This part hangs a lamp's socket from a plate, down through a rotating hollow shaft. All depths are below the plate's underside, on the lamp's axis.

- Plate: 3 mm thick, with a 13.3 mm hole on the axis and a hole for an M3 screw 10.5 mm beside it.
- Shaft: bore 28.5 mm, from 11 to 87 mm deep. It turns half a turn and must not be rubbed hard.
- Socket: ceramic, 19 mm in diameter, 22 mm long, lower face at 83.4 mm. Halfway up it has a waist 16.5 mm in diameter and 3.4 mm wide. Its lead, 5.5 mm thick, leaves upward.
- A technician pushes the 19 mm lamp end up into the socket without seeing it.
- The lamp pushes up with 11 N. It runs at 110 °C and gives off UV-C; the contacts carry 115 V.
- Quantity: 1,600 a year.

UV-C, heat and live contacts rule out most plastics. PTFE stands all three, and it slides if the shaft ever touches it. The holder is turned from bar, 27 mm in diameter, which leaves 0.75 mm all round in the shaft.

It is 96.4 mm long below the plate, 99.4 mm with its spigot, so its mouth reaches 13 mm below the socket and guides the lamp before the pins meet. The mouth is 19.5 mm wide and has a 2.5 mm lead-in chamfer, for a lamp that is aimed by feel. It is 35 mm deep, and the socket's top bears on its end, which takes the lamp's push. An M3 set screw from the side stands in the socket's waist and stops it from dropping.

An 8 mm bore carries the lead up. A 13 mm spigot centres the holder in the plate, and one M3 thread beside it holds it up and keeps it from turning.

CAD program (CadQuery, mm):

```python
"""Socket holder, drawn upright: z = 0 is the mouth's lower end, and the plate's underside lies at z = HOLDER_L, 96.44."""

import cadquery as cq

PLATE = 12.7  # two thick plates lower in the machine; the plate that the holder hangs from is BRIDGE_T thick
BASE_Z = 73
BASE_TOP = BASE_Z + PLATE
UPRIGHT_L = 1222
LAMP_L = 1145
LAMP_Z = 145
SOCKET_L = 22
DECK_Z = BASE_TOP + UPRIGHT_L
DECK_TOP = DECK_Z + PLATE
STANDOFF_LOW = 35
STANDOFF_HIGH = 15
BRIDGE_T = 3.04
BRIDGE_Z = DECK_TOP + STANDOFF_LOW
SOCKET_PLATE_Z = BRIDGE_Z + BRIDGE_T + STANDOFF_HIGH
HOLDER_D, HOLDER_MOUTH, HOLDER_MOUTH_L, HOLDER_BORE, HOLDER_SPIGOT, HOLDER_SPIGOT_L = 27, 19.5, 35, 8, 13, 3
HOLDER_LEAD_IN, HOLDER_SCREW_AT, HOLDER_TAP, HOLDER_SET_Z = 2.5, 10.5, 9, HOLDER_MOUTH_L - SOCKET_L / 2
HOLDER_Z = LAMP_Z + LAMP_L + SOCKET_L - HOLDER_MOUTH_L
HOLDER_L = round(SOCKET_PLATE_Z - HOLDER_Z, 2)

holder = (
    cq.Workplane("XY")
    .circle(HOLDER_D / 2)
    .extrude(HOLDER_L)
    .faces(">Z")
    .workplane()
    .circle(HOLDER_SPIGOT / 2)
    .extrude(HOLDER_SPIGOT_L)
    .faces("<Z")
    .workplane()
    .cboreHole(HOLDER_BORE, HOLDER_MOUTH, HOLDER_MOUTH_L)
)
holder = holder.faces("<Z").edges(cq.selectors.RadiusNthSelector(0)).chamfer(HOLDER_LEAD_IN)
holder = holder.faces("<Z").edges(cq.selectors.RadiusNthSelector(-1)).chamfer(0.5)
holder = holder.faces(">Z").edges(cq.selectors.RadiusNthSelector(-1)).chamfer(0.5)

# M3, to the socket plate
holder = holder.cut(
    cq.Workplane("XY", origin=(0, HOLDER_SCREW_AT, HOLDER_L)).circle(1.5).extrude(-HOLDER_TAP)
)
# M3; the set screw stands in the socket's waist
holder = holder.cut(
    cq.Workplane("YZ", origin=(0, 0, HOLDER_SET_Z)).circle(1.5).extrude(HOLDER_D)
)

result = holder
```
